The rear half of a reception robot's tapering lower body needs a cover that comes off for service and carries nothing but knocks from bags and feet. With the floor and the robot's axis as datum, it lies between a base cover that ends at 130 mm and a torso that starts at 839 mm, and meets the front half on the plane through the axis, where the half width is 228 mm at 250 mm height, 171 at 490, 153 at 715 and 107 at 845. The front half has M3 threads about 15 mm behind that plane at heights of 180, 410 and 650 mm on both sides; four M4 screws with 7.6 mm heads, seated deep inside, go in from behind at 55 mm to either side, 180 and 790 mm up, and clamp two blocks, bonded inside the cover, to the frame's brackets, with upright slots in the blocks that let the screws sit up to 2.5 mm higher or lower in the cover, for errors of the frame and growth with heat; and a flush hatch of 168.8 x 238.8 mm with 19.4 mm corners is centred at 520 mm. Yearly need: 300.

A shell 707 mm tall would need a very large injection tool, which 300 a year can't pay for. I vacuum form it from ABS over a one-sided tool and rout the edges and openings. The wall is 2.5 mm.

Forming allows no undercut, so the shell is widest at the seam and leaves the tool with 3 degrees of draft there. It runs from 131 to 838 mm, which leaves a 1 mm joint to each neighbour. At the seam it stops 0.25 mm short of the middle plane, half of a 0.5 mm gap.

The hatch opening is 170 x 240 mm with 20 mm corners, 0.6 mm larger all round than the hatch. Six 3.4 mm holes take the seam screws. Four upright slots of 10 x 14 mm let the heads of the M4 screws and a driver through. Round 10 mm holes would pass a head only while its screw sits within 1.2 mm of the hole's middle, which would waste part of the 2.5 mm that the blocks allow; the slots leave a head 3.2 mm up and down. The shell has no bosses, as forming can't make them. The ABS sheet is white all through, so it needs no paint.

The model, in CadQuery:

```python
"""Skirt rear."""

import math
import cadquery as cq

FRONT, REAR = -1, 1  # along y
LEFT, RIGHT = SIDES = (1, -1)  # along x, as the robot sees it
CLEAR = {2: 2.4, 3: 3.4, 4: 4.5, 5: 5.5, 6: 6.6, 8: 9}  # ISO 273 holes for screws
WALL = 2.5
SEAM_DRAFT = math.tan(math.radians(3))  # shells at their seam
WELL_MOUTH = 10
SEAM_GAP = 0.5
SKIRT = (
    (120, 258, 280, 280, 2.0),
    (250, 228, 249, 249, 2.0),
    (370, 196, 217, 217, 2.05),
    (490, 171, 189, 189, 2.1),
    (610, 158, 170, 170, 2.15),
    (715, 153, 157, 157, 2.15),
    (765, 149, 148, 148, 2.15),
    (805, 136, 131, 131, 2.15),
    (845, 107, 103, 103, 2.15),
)
SKIRT_Z = (131, 838)
HATCH_SIZE = (170, 240)
HATCH_CORNER = 20
HATCH_Z = 520
SEAM_TAB_Z = (180, 410, 650)
SEAM_SCREW_Y = 15
DECK_Z = 160
DECK_T = 3
DECK_TOP = DECK_Z + DECK_T
WAIST_PLATE, WAIST_PLATE_Z = (170, 200, 3), 770
SKIRT_MOUNTS = ((215, DECK_TOP), (100, WAIST_PLATE_Z + WAIST_PLATE[2]))  # y and z of each bracket's heel
MOUNT_RISE = 17
MOUNT_X = {FRONT: 32, REAR: 55}
MOUNT_PLAY = 4  # upright slots take up errors of the frame and the skirt's growth with heat


def curvatures(rows):
    """Second derivatives of the fair curves through a table of rows."""
    steps = [b[0] - a[0] for a, b in zip(rows, rows[1:])]
    bends = [[0.0] * len(rows[0]) for _ in rows]
    for _ in range(40):
        for k in range(1, len(rows) - 1):
            g, h = steps[k - 1], steps[k]
            bends[k] = [
                (6 * ((c - b) / h - (b - a) / g) - g * p - h * q) / (2 * (g + h))
                for a, b, c, p, q in zip(*rows[k - 1 : k + 2], bends[k - 1], bends[k + 1])
            ]
    return bends


SKIRT_BENDS = curvatures(SKIRT)


def row_at(z):
    k = max(i for i, row in enumerate(SKIRT[:-1]) if row[0] <= z)
    step = SKIRT[k + 1][0] - SKIRT[k][0]
    t = (z - SKIRT[k][0]) / step
    return [
        (1 - t) * a + t * b + step**2 / 6 * (((1 - t) ** 3 - (1 - t)) * p + (t**3 - t) * q)
        for a, b, p, q in zip(*SKIRT[k : k + 2], *SKIRT_BENDS[k : k + 2])
    ][1:]


def skin_point(z, turn, side):
    """A point of the skin; turn runs from 0 at the left seam to pi at the right one."""
    width, front, rear, fullness = row_at(z)
    depth = front if side == FRONT else rear
    c, s = math.cos(turn), math.sin(turn)
    swell = 1 + (2 ** (0.5 - 1 / fullness) - 1) * (2 * c * s) ** 2 - SEAM_DRAFT * depth / width * s * c**8
    return cq.Vector(width * swell * c, side * depth * swell * s, z)


def skin_normal(z, turn, side):
    across = skin_point(z, turn + 0.001, side) - skin_point(z, turn - 0.001, side)
    upward = skin_point(z + 0.1, turn, side) - skin_point(z - 0.1, turn, side)
    return across.cross(upward).normalized() * side


def section_points(z, side, inset, count=16):
    points = []
    for k in range(count + 1):
        turn = math.pi * k / count
        normal = skin_normal(z, turn, side)
        way = cq.Vector(normal.x, normal.y if 0 < k < count else 0, 0)
        points.append(skin_point(z, turn, side) - way * (inset / way.dot(normal)))
    return points


def section_wire(*halves):
    edges = [cq.Edge.makeSpline(points, parameters=list(range(len(points)))) for points in halves]
    if len(edges) == 1:
        edges.append(cq.Edge.makeLine(halves[0][-1], halves[0][0]))
    return cq.Wire.assembleEdges(edges)


def skin(inset, z0, z1):
    """The rear half of the body between two heights, inset from the skin."""
    count = max(8, round((z1 - z0) / (SKIRT[-1][0] - SKIRT[0][0]) * 32))
    heights = [z0 + (z1 - z0) * k / count for k in range(count + 1)]
    return cq.Solid.makeLoft([section_wire(section_points(z, REAR, inset)) for z in heights])


def seam_seat(z, hand):
    """On the skirt's outside, beside a seam."""
    turn = math.asin(SEAM_SCREW_Y / row_at(z)[1])
    turn = turn if hand == LEFT else math.pi - turn
    return cq.Plane(origin=skin_point(z, turn, REAR), normal=skin_normal(z, turn, REAR))


SKIRT_WELLS = [(side * MOUNT_X[REAR], z + MOUNT_RISE) for _, z in SKIRT_MOUNTS for side in SIDES]
SEAM_SEATS = [seam_seat(z, hand) for hand in SIDES for z in SEAM_TAB_Z]

shell = cq.Workplane(obj=skin(0, *SKIRT_Z)).cut(skin(WALL, SKIRT_Z[0] - 1, SKIRT_Z[1] + 1))

# blunts the top edge
rim = section_wire(*(section_points(SKIRT_Z[1], half, WALL - 0.4) for half in (FRONT, REAR)))
waist = cq.Solid.extrudeLinear(cq.Face.makeFromWires(rim), cq.Vector(0, 0, 10))
shell = shell.cut(waist.translate(cq.Vector(0, 0, -5)))

# seam gap
shell = shell.cut(cq.Workplane("XY").box(600, SEAM_GAP, 2000))

hatch = (
    cq.Workplane("XZ", origin=(0, 100, HATCH_Z))
    .rect(*HATCH_SIZE)
    .extrude(-200)
    .edges("|Y")
    .fillet(HATCH_CORNER)
)
shell = shell.cut(hatch)

wells = (
    cq.Workplane("XZ", origin=(0, 100, 0))
    .pushPoints(SKIRT_WELLS)
    .slot2D(MOUNT_PLAY + WELL_MOUTH, WELL_MOUTH, 90)
    .extrude(-200)
)
shell = shell.cut(wells)

for seat in SEAM_SEATS:
    shell = shell.cut(cq.Workplane(seat).workplane(offset=-2 * WALL).circle(CLEAR[3] / 2).extrude(3 * WALL))

result = shell
```
